- This plate lies between a drone's motor and its mount, and holds the motor's leads. Datum: rotor axis; x points outward along the arm.
- Below it, in one plane: a bracket flange 30 mm square about the axis, and a tube clamp 26 mm wide centred at x -52.5, with M3 threads at y ±7.
- Above it: the motor's base, 50 mm across, with four M3 threads at (±10.6,±10.6). A screw head of 9.5 mm stands 2.25 mm out of the base on the axis.
- Three leads of 2.7 mm, side by side, enter the motor from the outer end. A 2.5 mm cable tie holds them at x 43.
- The bell turns above, 38 mm in radius, its rim 5.5 mm over the plate.
- Loads: 58 N along the axis, either way; 2.4 N m about it.
- 800 a year, outdoors, light.

Phenolic laminate is light, insulates the leads that lie on it, and costs far less than carbon sheet. It is routed from 3 mm stock. That thickness swallows the screw head on the axis with 0.75 mm to spare, in a hole of 12 mm.

A disc of 52 mm carries the whole base. From it the plate runs inboard to the clamp, 52.5 mm from the axis. This second hold shares the bending with the bracket, which otherwise would take all of it.

Outward runs a tongue 9 mm wide, just more than three leads side by side. It ends at x 48, so the tie sits outside the turning bell. The last millimetres widen to 12 mm and keep the tie from slipping off. Under the bell's rim the leads have 2.8 mm of air. Inside corners have a radius of 2.1 mm or more, so a 4 mm cutter makes the whole outline.

The model, in CadQuery:

```python
"""Motor plate."""

import cadquery as cq

CLEAR = {2: 2.4, 3: 3.4, 4: 4.5, 5: 5.5}
CLAMP_W = 26
CROWN_SCREWS = 7
MOUNT_CLAMP_AT, MOTOR_PLATE_T, MOTOR_PLATE_R, MOTOR_PLATE_HOLE = -52.5, 3, 26, 12
TIE_AT = 43
TIE = (2.5, 1)
TIE_TONGUE = (9, 48)
MOTOR_BOLTS = 10.6


def corners(x, y):
    return [(a * x, b * y) for a in (-1, 1) for b in (-1, 1)]


def outline(points, thickness, radius=0):
    """A polygonal plate whose corners are rounded by radius, or by a point's own third value."""
    body = cq.Workplane("XY").polyline([p[:2] for p in points]).close().extrude(thickness)
    for p in points:
        if r := p[2] if len(p) > 2 else radius:
            corner = cq.selectors.NearestToPointSelector((p[0], p[1], thickness / 2))
            body = body.edges("|Z").edges(corner).fillet(r)
    return body


def make_motor_plate():
    """The end of its tongue is widened, so that the cable tie stays on."""
    w, end = TIE_TONGUE[0] / 2, TIE_TONGUE[1]
    tongue = [(0, w), (TIE_AT + TIE[0] / 2 + 1, w, 2.1), (end - 1, w + 1.5), (end, w + 1.5)]
    mount = [
        (-12, -23),
        (-34, -CLAMP_W / 2, 10),
        (MOUNT_CLAMP_AT - 5, -CLAMP_W / 2, 3),
        (MOUNT_CLAMP_AT - 5, CLAMP_W / 2, 3),
        (-34, CLAMP_W / 2, 10),
        (-12, 23),
    ]
    screws = [(MOUNT_CLAMP_AT, -CROWN_SCREWS), (MOUNT_CLAMP_AT, CROWN_SCREWS)]
    return (
        cq.Workplane("XY")
        .circle(MOTOR_PLATE_R)
        .extrude(MOTOR_PLATE_T)
        .union(outline(mount, MOTOR_PLATE_T))
        .union(outline(tongue + [(x, -y, *r) for x, y, *r in tongue[::-1]], MOTOR_PLATE_T))
        .edges("|Z")
        .edges(cq.selectors.BoxSelector((MOTOR_PLATE_R - 2, -w - 1, 0), (MOTOR_PLATE_R, w + 1, MOTOR_PLATE_T)))
        .fillet(3)
        .faces(">Z")
        .workplane(origin=(0, 0, 0))
        .hole(MOTOR_PLATE_HOLE)
        .pushPoints(corners(MOTOR_BOLTS, MOTOR_BOLTS) + screws)
        .hole(CLEAR[3])
    )


result = make_motor_plate()
```
